This gear carries the drive from a small motor to the arm that opens one mouth of a floating robot. It turns freely on a fixed 2 mm steel pin between two decks; take the pin's axis and the lower deck's top as datum.

The motor's pinion has 16 teeth, module 0.4, 20°, and its axis is 16.6 mm from yours. The arm's gear has 43 teeth and is 22 mm away. The arm's gear offers its teeth from 3.9 to 6.9 mm above the lower deck, the pinion from 0.7 to 6.9. The upper deck's underside is at 7.4. An air tube, 5.6 in diameter with its axis 13.15 from yours, rises 2.8 above the deck.

You turn 43° and back at about 1 rpm. If a mouth jams, the teeth see 19 N. The air is damp and no grease is allowed. Weight up here costs stability. We need four a year.

The centre distances fix the teeth: 2 × 16.6/0.4 - 16 = 67, and 2 × 22/0.4 - 43 gives 67 again. Acetal runs dry on steel and doesn't mind damp. At four a year I turn it from bar and hob it on its own bore, which keeps the teeth true to the pin.

The rim is 3 wide, to match the arm's gear. In a jam the tooth root sees about 19/(3 × 0.4 × 0.42) = 38 MPa, below acetal's yield of some 65 MPa. A 6 mm hub, 3.9 long, stands on the lower deck and lifts the rim over the air tube with 1.1 to spare. It also gives the 2.03 bore a length of 6.9 on the pin, so the gear can't tilt much. The top is left 0.5 below the upper deck as end float.

Five 7 mm holes on a radius of 7.7 save about 0.8 g. They leave 1.2 beside the hub and 1.7 under the teeth.

The model, in CadQuery:

```python
"""Idler. z = 0 is the rim's underside, 3.9 above the lower deck's top; the hub reaches down to the deck."""

from math import acos, cos, degrees, pi, radians, sin, tan
import cadquery as cq

THIN_SHEET = 2
SLIP_HOLE = 2.03
LEAD_IN = 0.3
HULL_H = 63.2
SPACER_H, M3_NUT_H = 5, 2.4
LOWER_DECK_TOP = HULL_H + THIN_SHEET
DECK_Z = LOWER_DECK_TOP + SPACER_H + M3_NUT_H
FEED_MODULE = 0.4
IDLER_TEETH = 67
FEED_GEAR_T, END_FLOAT, BACKLASH, GEAR_HUB = 3, 0.5, 0.06, 6
FEED_GEAR_Z = DECK_Z - FEED_GEAR_T - END_FLOAT
IDLER_HOLES, IDLER_HOLE_D, IDLER_HOLE_R = 5, 7, 7.7


def polar(radius, angle, centre=(0, 0)):
    return centre[0] + radius * cos(radians(angle)), centre[1] + radius * sin(radians(angle))


IDLER_HUB_H = FEED_GEAR_Z - LOWER_DECK_TOP


def gear_outline(module, teeth):
    """20 degree involute teeth, one of them on +x."""
    pitch = module * teeth / 2
    base, tip, root = pitch * cos(radians(20)), pitch + module, pitch - 1.25 * module
    involute = lambda r: tan(acos(base / r)) - acos(base / r)
    half = lambda r: degrees((pi * module / 2 - BACKLASH) / (2 * pitch) + involute(pitch) - involute(max(r, base)))
    outline = cq.Workplane("XY").moveTo(*polar(root, -half(root)))
    for k in range(teeth):
        at = 360 * k / teeth
        rising, falling = ([polar(r, at + way * half(r)) for r in (root, pitch, tip)] for way in (-1, 1))
        outline = (
            outline.threePointArc(rising[1], rising[2])
            .lineTo(*falling[2])
            .threePointArc(falling[1], falling[0])
        )
        if k < teeth - 1:
            outline = outline.lineTo(*polar(root, at + 360 / teeth - half(root)))
    return outline.close()


idler = (
    gear_outline(FEED_MODULE, IDLER_TEETH)
    .extrude(FEED_GEAR_T)
    .faces("<Z")
    .workplane(origin=(0, 0, 0))
    .circle(GEAR_HUB / 2)
    .extrude(IDLER_HUB_H)
    .faces(">Z")
    .workplane(origin=(0, 0, 0))
    .polarArray(IDLER_HOLE_R, 0, 360, IDLER_HOLES)
    .hole(IDLER_HOLE_D)
)

# A hole with a lead-in at its mouth.
result = (
    idler.faces("<Z")
    .workplane(origin=(0, 0, 0))
    .cskHole(SLIP_HOLE, SLIP_HOLE + 2 * LEAD_IN, 90)
)
```
